A steel finger, 20 thick and 50 high, slides in and out of a lift carriage to carry pallets. One guide above it and one below hold it, and both shall be this part: 1200 a year.

The finger's middle plane is 14 from the carriage's side plate. The plate has M8 threads 35.2 above and below the finger's axis, 15 and 75 behind its front edge. A loose cheek plate closes the other side and is clamped by the same screws. A cross bar through the finger comes to within 95 of that front edge.

The finger's top and bottom edges are milled and need 0.2 play each. Its sides are as rolled and need 1 mm each, and must not rub on plate or cheek. Up to 1800 N acts on the finger 91 in front of the guides, but only while it stands still. Dust, no regular greasing.

With the load 91 mm ahead, a guide 90 long sees about 1800 x 181 / 90 = 3600 N at its front edge. Longer would be kinder, but the cheek that backs the guide would meet the cross bar at 95, so 90 is what fits. The finger moves only unloaded, so phosphor bronze runs well enough without regular grease.

The block is 28 wide, twice the 14 from plate to finger, and is clamped between plate and cheek. Two cross holes of 8.5, 60 apart, take the screws. The body is 20 high, which puts its sole 25.2 from the finger's axis when the screws stand in the middle of their holes: the 0.2 of play. But an M8 screw leaves 0.25 each way in a hole of 8.5, enough for a block to sit hard against the finger. So the play has to be set at assembly: lay strips 0.2 thick between the finger's edges and both blocks, push the blocks up to them, tighten the screws and draw the strips out.

Two lips, 3 thick and 5 high, leave a groove 22 wide. They give the rolled sides their 1 mm and keep them off plate and cheek.

The part is milled: groove and both seating sides in one set-up, so they are parallel. It is symmetrical, so it fits above and below.

The model, in build123d:

```python
"""Finger slide, drawn as the lower guide. x runs along the finger, which lies in the groove on top; the screws pass along y.

The origin is midway between the screw holes, on their axes: 45 behind the side plate's front edge and 35.2 below the finger's axis.
"""

from build123d import *

FINGER_T = 20
SIDE_PLAY = 1
SLIDE_LIP = (3, 5)  # thick and high; the lips keep the finger off the side plate and the cheek
SLIDE_T = FINGER_T + 2 * (SIDE_PLAY + SLIDE_LIP[0])
SLIDE_L = 90
SLIDE_H = 20
SLIDE_PITCH = 60
SLIDE_HOLE = 8.5
SLIDE_EDGE = 1
UP = (Align.CENTER, Align.CENTER, Align.MIN)


def cut_holes(plane, places, size, depth):
    """Cuts round holes of that diameter, or round-ended slots of that (width, height), square through the sheet at plane."""
    with BuildSketch(plane) as sketch:
        with Locations(*places):
            if isinstance(size, tuple):
                SlotOverall(max(size), min(size), rotation=90 * (size[1] > size[0]))
            else:
                Circle(size / 2)
    extrude(sketch.sketch, amount=depth, both=True, mode=Mode.SUBTRACT)


thick, high = SLIDE_LIP
with BuildPart() as slide:
    with Locations((0, 0, -SLIDE_H / 2)):
        Box(SLIDE_L, SLIDE_T, SLIDE_H + high, align=UP)
    chamfer(slide.edges().filter_by(Axis.Z), SLIDE_EDGE)
    with Locations((0, 0, SLIDE_H / 2)):
        Box(SLIDE_L, SLIDE_T - 2 * thick, high, align=UP, mode=Mode.SUBTRACT)
    cut_holes(Plane.XZ, [(e * SLIDE_PITCH / 2, 0) for e in (-1, 1)], SLIDE_HOLE, SLIDE_T)

result = slide.part
```
